The thermistor of a freezing point osmometer sits in a closed tip that dips into serum, urine or culture media. We need the stem that carries this tip and protects the leads.

- A plastic mandrel 47 mm long holds the stem on its axis, with one M3 set screw 14 mm above its lower end. The mandrel's hole will be drilled to suit.
- The tip is of 316 stainless steel. Its upper face is 33.5 mm below the mandrel. The joint there lies in the sample and must be tight.
- The sleeved leads are 1.0 mm thick together. They are pushed in from above, potted, and must leave clear of the mandrel's top.
- A stirring wire passes with its near side 1.8 mm from the stem's axis. At least 1 mm must stay free between them.
- Wiping with tissue pulls sideways at the probe's end, 37 mm below the mandrel, with about 1 N.
- It works down to -15 °C and is wiped with 70% ethanol. Annual quantity: 800.

The wire sets the diameter. With its near side 1.8 mm from the axis and 1 mm to stay free, the stem can be 1.6 mm across, and I use all of that for stiffness.

A wall of 0.25 mm leaves a 1.1 mm bore, just enough for the 1.0 mm leads. Hypodermic tube comes in such sizes, so the part only has to be cut to length and deburred, inside too, as the leads have just 0.05 mm a side and would scrape on a burr. It is of 316 stainless steel, which stands salty samples and ethanol, can be laser welded to the tip, and carries little heat down from the head.

Its length is 33.5 mm below the mandrel, 47 mm through it and 1 mm above, together 81.5 mm. The end that stands out keeps the leads off the mandrel's edge.

Wiping bends it most where it leaves the mandrel. There 1 N x 37 mm / 0.31 mm³ gives about 120 MPa, against a yield strength of some 205 MPa, and the end moves about 0.35 mm. Under the set screw the potted leads back up the thin wall.

The model, in FreeCAD:

```python
"""Probe stem, upright, with its lower end at z = 0.

STEM_ENDS are heights from a level 10 mm below the mandrel's top.
"""

import FreeCAD as App
import Part
from FreeCAD import Vector

PROBE_D = 1.6
PROBE_WALL = 0.25
STEM_ENDS = (-70.5, 11)

outer = PROBE_D
bore = PROBE_D - 2 * PROBE_WALL
length = STEM_ENDS[1] - STEM_ENDS[0]

stem = Part.makeCylinder(outer / 2, length)
result = stem.cut(Part.makeCylinder(bore / 2, length))
Part.show(result)
```
